A drive rod pushes a lever on a tubular shaft through a 20 mm pin. Held by the lever alone, the pin would be overhung. Please design the support for its free end.

- The shaft is a steel tube, 38 mm in diameter. The pin is parallel to it, 70 mm away.
- The pin's shank is 19.96 mm here. It is slid in from the lever's side at assembly and is held by a circlip beyond your part.
- Along the pin, counted from the face of the rod's bearing: your part comes next, then 4 mm of pin end with its circlip. A fixed camera stand begins at 20 mm.
- Your part turns with the shaft, 22.6° either side of mid-travel.

It carries up to 4.8 kN from the pin, acting 58 mm from the shaft's axis, and passes it to the tube. One per robot makes 200 a year; they run dry, indoors.

The space along the pin decides the thickness. Of 20 mm, the pin's end takes 4 mm and I want 1 mm of play on each side, so 12 mm of plate leaves 2 mm to the camera stand.

It is a laser-cut S355 blade, welded to the tube. The pin's 20 mm hole is reamed afterwards, in line with the lever, so the pin passes through both; a 0.5 mm lead-in helps it enter.

The tube's end has a 30 mm radius round a 38.4 mm hole, the pin's end a 20 mm radius, and straight tangents join them. The weakest section lies across the tube's hole: 4.8 kN x 58 mm = 278 N m gives about 52 MPa there. The pin presses on its hole with 4,800/(20 x 12) = 20 MPa.

The part in FreeCAD (millimetres):

```python
"""Rod cheek."""

import math

import FreeCAD as App
import Part
from FreeCAD import Vector

PIN_D = 20
LEAD = 0.5
TOP_ARM = 70
EYE_R = 20
TUBE_D = 38
WELD_PLAY = 0.4
CHEEK_T = 12
CHEEK_BOSS_R = 30


def sin(degrees):
    return math.sin(math.radians(degrees))


def cos(degrees):
    return math.cos(math.radians(degrees))


def polar(r, degrees, centre=(0, 0)):
    return Vector(centre[0] + r * cos(degrees), centre[1] + r * sin(degrees), 0)


def blade(r0, r1, long, way=0):
    """Two round ends joined by their tangents; the first lies at the origin."""
    lean, tip = math.degrees(math.acos((r0 - r1) / long)), polar(long, way)
    a, b = polar(r0, way + lean), polar(r0, way - lean)
    c, d = polar(r1, way - lean, tip), polar(r1, way + lean, tip)
    return Part.Face(Part.Wire([
        Part.Arc(a, polar(-r0, way), b).toShape(),
        Part.LineSegment(b, c).toShape(),
        Part.Arc(c, polar(r1, way, tip), d).toShape(),
        Part.LineSegment(d, a).toShape(),
    ]))


def shaft(profile):
    """A solid of revolution about z from its radii and heights."""
    points = [(0, profile[0][1]), *profile, (0, profile[-1][1])]
    wire = Part.makePolygon([Vector(r, 0, z) for r, z in points + points[:1]])
    return Part.Face(wire).revolve(Vector(0, 0, 0), Vector(0, 0, 1), 360)


outline = blade(CHEEK_BOSS_R, EYE_R, TOP_ARM)
t = CHEEK_T
holes = [(TUBE_D + WELD_PLAY, [(0, 0)])]
seats = [(PIN_D, [(TOP_ARM, 0)])]

part = outline.extrude(Vector(0, 0, t))
for d, places in holes:
    for x, y in places:
        part = part.cut(Part.makeCylinder(d / 2, t, Vector(x, y, 0)))
for d, places in seats:
    bore = shaft([(d / 2 + LEAD, 0), (d / 2, LEAD), (d / 2, t - LEAD), (d / 2 + LEAD, t)])
    for x, y in places:
        part = part.cut(bore.translated(Vector(x, y, 0)))

result = part
Part.show(result)
```
